This part closes the rear of a 32 mm air cylinder at up to 6 bar and must come out for seal changes.

Take the shoulder in the cylinder's rear end as datum. Inward of it is the 32 H8 bore, with a lead-in for the seal that narrows from 33 mm at the shoulder to 32 mm over a depth of 1.5 mm; the cover's inner face must stand 5.5 mm in. Outward is a 34 mm seat with a corner radius up to 0.4 mm. A DIN 472 ring, 34 × 1.5, sits in a 1.6 mm groove that starts 1.5 mm from the shoulder. The ring's lugs reach 5.4 mm inward, and pliers need access.

At the end of its stroke the piston stops 1 mm from the cover's inner face, on a glued rubber washer, 20 × 14 × 1.5. A screw head on the piston, 8.5 across and 5 high, then projects past the piston's face. Sealing is by a standard O-ring, 28 × 2. We build 100 cylinders a year for filtered air, indoors.

The air pushes on the cover with 804 mm² × 0.6 MPa = 482 N, which the retaining ring carries easily. So the cover can be a plain disc turned from 6061-T6 bar, with no screws.

The spigot is 31.92 mm across and 5.5 long. Its O-ring groove is 28.6 mm in diameter, so the 2 mm cord is squeezed into 1.7 mm, or 15%. The groove starts 1.7 mm from the shoulder, just past the bore's lead-in. The flange is 1.5 mm thick, to fill the space between shoulder and ring with only the groove's 0.1 mm as play. A 0.3 mm chamfer on the flange clears the radius in the seat's corner, so the cover lies on its shoulder. Between lead-in and chamfer they meet on a strip only 0.1 mm wide, which is enough, since air and piston both push the cover outward, against the ring.

The rubber washer sits in a recess 0.5 deep and stands 1 mm proud. Inside it, an 11 mm hole 5 deep takes the piston's screw head with 1 mm to spare and leaves a 2 mm floor. The outer face is flat, which keeps the ring's lugs free for pliers. It gives no grip, so the cover is pushed out from inside: with the air off, the ring out and the piston rod uncoupled from its load, press the rod in by hand.

The part in CadQuery (millimetres):

```python
"""Rear cover. z = 0 faces the piston. The spigot seals in the bore; the flange lies between the barrel's shoulder and the retaining ring, and its chamfer clears the radius in the seat's corner."""

import cadquery as cq

BREAK = 0.3
LEAD_IN = 0.5
BORE = 32
SEAT_D = 34
COVER_SPIGOT, COVER_FLANGE, COVER_LAND, COVER_PLAY, FLANGE_PLAY = 5.5, 1.5, 1.2, 0.08, 0.2
SCREW_ROOM_D, SCREW_ROOM_DEPTH = 11, 5
RING_GROOVE_D = 28.6
RING_GROOVE_W = 2.6
RECESS_D, BUMPER_SUNK = 20.4, 0.5
COVER_T = COVER_SPIGOT + COVER_FLANGE


def turned(points):
    """A half section (radius, height), revolved about Z."""
    return cq.Workplane("XZ").polyline(points).close().revolve(360, (0, 0), (0, 1))


r, flange = (BORE - COVER_PLAY) / 2, (SEAT_D - FLANGE_PLAY) / 2
cover = turned([(0, SCREW_ROOM_DEPTH), (SCREW_ROOM_D / 2, SCREW_ROOM_DEPTH), (SCREW_ROOM_D / 2, BUMPER_SUNK), (RECESS_D / 2, BUMPER_SUNK), (RECESS_D / 2, 0), (r - LEAD_IN, 0), (r, LEAD_IN),
                (r, COVER_LAND), (RING_GROOVE_D / 2, COVER_LAND), (RING_GROOVE_D / 2, COVER_LAND + RING_GROOVE_W), (r, COVER_LAND + RING_GROOVE_W),
                (r, COVER_SPIGOT), (flange - BREAK, COVER_SPIGOT), (flange, COVER_SPIGOT + BREAK), (flange, COVER_T), (0, COVER_T)])

result = cover
```
